A small model airplane with a white foam body needs a glossy dark windscreen that wraps round the front of its cabin. Measured aft of the wing's leading edge (y) and above ground (z), the cabin's top line climbs from z 68.2 at y −16 through 72 at −9 and 77.4 at 0, while its width stays between 37.4 and 35.6 mm and its upper sides lean in by about 2°. The wing's underside, near z 76 just behind its leading edge, closes the space above. The screen carries no load but air and handling, is fixed to the foam for good, and should add well under 1 g; 100,000 a year.

Moulded foam has a beaded surface, so the gloss has to come from a separate skin. Black PVC film, 0.3 mm thick, is formed over a copy of the cabin's front. It then fits the foam all over and can simply be stuck on. Its area of roughly 1,000 mm² makes it about 0.4 g.

Three flat cuts trim it. The lower one starts on the top line at y −18 and falls 15° towards the tail. The upper one runs parallel, 13.2 mm above, and passes just under the wing, so the screen doesn't hold the wing off its seat. The rear one stands square to both, 27 mm behind the start, and ends the side windows. Flat cuts keep the trimming tool simple.

CAD program (CadQuery, mm):

```python
"""Windscreen. HULL is in the airplane's y and z; the finished part has its origin at y -18, z 67.7, and its XY plane is the lower cut, which falls 15 degrees towards the tail."""

import math
import cadquery as cq

DRAFT = 1.0
NOSE_Y, NOSE_Z = -57, 52.4
HULL = [
    (NOSE_Y, 4, 48.8, NOSE_Z, 56.2, 2, 2, 0),
    (-56, 7.5, 44.5, 52, 58.2, 2.1, 2.1, 0),
    (-53.5, 11, 40.5, 51, 60.6, 2.3, 2.4, 0),
    (-49, 14.2, 37, 50, 62.6, 2.5, 2.7, 0),
    (-41, 16.9, 34, 49, 64.8, 2.8, 3, 0.5),
    (-30, 18.5, 32.4, 48, 66.5, 2.9, 3.3, 1),
    (-21, 18.8, 31.9, 48, 67.3, 2.9, 3.3, 1.5),
    (-16, 18.7, 31.9, 48, 68.2, 2.9, 3.3, 2),  # foot of the windscreen
    (-9, 18.4, 32, 48, 72, 3, 3.6, 2.5),
    (0, 18, 32.2, 48, 77.4, 3.3, 4.8, 2),
    (10, 17.8, 32.3, 48, 82.5, 3.5, 6.4, 1.5),
    (24, 17.5, 32.3, 48, 84, 3.5, 6.4, 1.5),
    (44, 16.7, 32.4, 48.7, 81.2, 3.5, 5.4, 1.5),
    (62, 15.4, 34.7, 50.5, 76.4, 3, 4.4, 1.5),
    (86, 13, 39.8, 53.5, 70.2, 2.6, 3.2, 1.5),
    (120, 9.8, 46, 57.5, 69, 2.5, 2.7, 1),
    (160, 6.6, 52.4, 61, 68.8, 2.5, 2.7, 0),
    (192, 4.2, 56, 62, 68.8, 2.5, 2.7, 0),
    (200, 3.2, 56.9, 62, 68.6, 2.5, 2.7, 0),
    (203, 1.8, 58, 62, 67.6, 2.4, 2.4, 0),
]
SCREEN_AT, SCREEN_TILT, SCREEN_HEIGHT, SCREEN_BACK, SCREEN_T = (0, -18, 67.7), 15, 13.2, 27, 0.3


def tan(degrees):
    return math.tan(math.radians(degrees))


def running(lengths):
    """Running totals of the lengths, from 0."""
    run = [0]
    for length in lengths:
        run.append(run[-1] + length)
    return run


def span(run, s):
    """Index of the span between running totals that holds s."""
    return min(sum(r <= s for r in run), len(run) - 1) - 1


def faired(rows, step):
    """Rows at even steps, on curves that pass through the given rows and never overshoot them."""
    gaps = [math.hypot(b[0] - a[0], max(abs(v - u) for u, v in zip(a[1:5], b[1:5]))) for a, b in zip(rows, rows[1:])]
    rates = [[(v - u) / h for u, v in zip(a, b)] for a, b, h in zip(rows, rows[1:], gaps)]
    slopes = [rates[0], *([2 * p * q / (p + q) if p * q > 0 else 0 for p, q in zip(a, b)] for a, b in zip(rates, rates[1:])), rates[-1]]
    run, count, out = running(gaps), round(sum(gaps) / step), []
    for i in range(count + 1):
        s = run[-1] * i / count
        k = span(run, s)
        t, h = (s - run[k]) / gaps[k], gaps[k]
        out.append(tuple((1 + 2 * t) * (1 - t) ** 2 * a + t * (1 - t) ** 2 * h * p + t * t * (3 - 2 * t) * b + t * t * (t - 1) * h * q
                         for a, b, p, q in zip(rows[k], rows[k + 1], slopes[k], slopes[k + 1])))
    return out


def bulkhead(y, half, keel, mid, crown, below, above, tumble):
    """A fuselage section: two sides from keel to crown, each leaving the centre plane with draft."""
    fine = []
    for k in range(401):
        turn = math.pi * (k / 400 - 0.5)
        high, power, lean = (crown - mid, above, tumble) if k > 200 else (keel - mid, below, 0)
        rise, out = abs(math.sin(turn)) ** (2 / power), max(math.cos(turn), 0) ** (2 / power) * (0 < k < 400)
        x = (half - tan(lean) * high * rise ** 1.5) * out
        fine.append((x, mid + (high - math.copysign(tan(DRAFT) * x, high)) * rise))
    run = running(math.dist(a, b) for a, b in zip(fine, fine[1:]))
    spots = [(span(run, run[-1] * k / 16), run[-1] * k / 16) for k in range(1, 16)]
    points = [fine[0], *([a + (b - a) * (s - run[i]) / (run[i + 1] - run[i]) for a, b in zip(fine[i], fine[i + 1])] for i, s in spots), fine[-1]]
    return cq.Wire.assembleEdges([
        cq.Edge.makeSpline([cq.Vector(side * x, y, z) for x, z in points],
                           tangents=[cq.Vector(way * side, 0, tan(1.5 * DRAFT)) * (run[-1] / 16) for way in (1, -1)],
                           parameters=list(range(17)), scale=False)
        for side in (1, -1)
    ])


def pod(rows, step):
    """A fuselage or fairing along Y."""
    return cq.Solid.makeLoft([bulkhead(*r) for r in faired(rows, step)])


SCREEN = cq.Location(SCREEN_AT, (1, 0, 0), -SCREEN_TILT)

rows = [r for r in faired(HULL, 4) if -34 < r[0] < 34]
grown = []
for before, (y, half, keel, mid, crown, *form), after in zip(rows, rows[1:], rows[2:]):
    slope = (after[4] - before[4]) / (after[0] - before[0])
    grown.append(bulkhead(y, half + SCREEN_T, keel - SCREEN_T, mid, crown + SCREEN_T * math.hypot(1, slope), *form))

result = (
    cq.Workplane("XY", origin=(0, -6, 0))
    .box(50, SCREEN_BACK + 6, SCREEN_HEIGHT, centered=(True, False, False))
    .intersect(cq.Workplane(obj=cq.Solid.makeLoft(grown).moved(SCREEN.inverse)))
    .cut(cq.Workplane(obj=pod(HULL, 4).moved(SCREEN.inverse)))
)
```
